A plastic cover closes the service opening of a wrist joint, and coolant mist must stay out (IP54). We need the seal between them, 1,500 a year.

Datum is the centre of the opening's flat face, x along its long axis. The face's outline follows |x/54.4|^1.93 + |y/41.0|^1.93 = 1, and the body's wall behind it is 4 mm thick. Three lugs, 8.5 mm wide, run inward from the wall to the screws at (−46, 0), (37, 19) and (37, −19). Round each screw stands a steel sleeve 3.5 mm across, which fixes the gap between cover and body at 1 mm. The cover is thin and held only at these three places, so the seal must not push it out of shape. Technicians open it for repairs.

With the gap fixed at 1 mm by the sleeves and only three screws, the seal has to be soft. Solid rubber would lift the cover between the screws. I choose closed-cell foam 1.5 mm thick, squeezed by a third: it follows small errors in both faces and doesn't soak up coolant.

It is a flat shape, so it is die cut from sheet in one stroke. The ring is 4 mm wide, to match the wall, and starts 0.2 mm inside the face's edge so that it doesn't show. At each screw an ear 10 mm wide covers the lug, with a 3.7 mm hole that clears the sleeve. About 3 mm of foam remains round each hole, so water can't enter along the screw. The ears don't hold the ring while the cover goes on, since the sleeves go in afterwards, through the cover. So lay the ring with its holes over the threads, and look down the cover's screw holes before the sleeves go in: each must stand on metal, not on foam.

CAD program (CadQuery, mm):

```python
"""Small gasket."""

import math
import cadquery as cq

GASKET = 1.5
GASKET_WIDTH = 4


class SMALL:
    """Axes 4 to 6."""
    d, slant = 84, 7
    cap_holes = ((-46, 0), (37, 19), (37, -19))
    sleeve = (2.7, 3.5, 3.5)  # takes the cap screw's force off the plastic


def rim_points(s, inset=0, count=24):
    """The outline of the slanted face: an ellipse, a little pointed because the face lies beyond the axes' crossing."""
    long, wide, power = (s.d - s.slant) / math.sqrt(2), s.d / 2 - 0.2 - s.slant / 9, 2 - 0.8 * s.slant / s.d
    bent = lambda v: math.copysign(abs(v) ** (2 / power), v)
    turns = [2 * math.pi * k / count for k in range(count)]
    return [cq.Vector((long - inset) * bent(math.cos(t)), (wide - inset) * bent(math.sin(t)), 0) for t in turns]


def loop(points):
    """A smooth closed outline, in two halves that meet on y = 0."""
    n, halves = len(points) // 2, []
    for half in (points[: n + 1], points[n:] + points[:1]):
        ways = [cq.Vector(0, half[1].y, 0), cq.Vector(0, -half[-2].y, 0)]
        halves.append(cq.Edge.makeSpline(half, tangents=ways, parameters=list(range(n + 1)), scale=False))
    return cq.Wire.assembleEdges(halves)


def lugs(s, width, reach):
    """Each cap screw's lug as a slot from the screw out into the wall."""
    outline = cq.Sketch()
    for x, y in s.cap_holes:
        out = cq.Vector(x / 2, y, 0).normalized()
        middle = cq.Vector(x, y, 0) + out * (reach / 2)
        angle = math.degrees(math.atan2(out.y, out.x))
        outline = outline.push([(middle.x, middle.y)]).slot(reach, width, angle).reset()
    return outline


def sleeve_hole(s):
    return s.sleeve[1] + 0.2


def gasket_outline(s):
    opening = (
        cq.Sketch()
        .face(loop(rim_points(s, 0.2 + GASKET_WIDTH)))
        .face(lugs(s, 10, 16), mode="s")
        .clean()
    )
    return (
        cq.Sketch()
        .face(loop(rim_points(s, 0.2)))
        .face(opening, mode="s")
        .push(s.cap_holes)
        .circle(sleeve_hole(s) / 2, mode="s")
        .reset()
        .clean()
    )


s = SMALL

result = cq.Workplane("XY").placeSketch(gasket_outline(s)).extrude(GASKET)
```
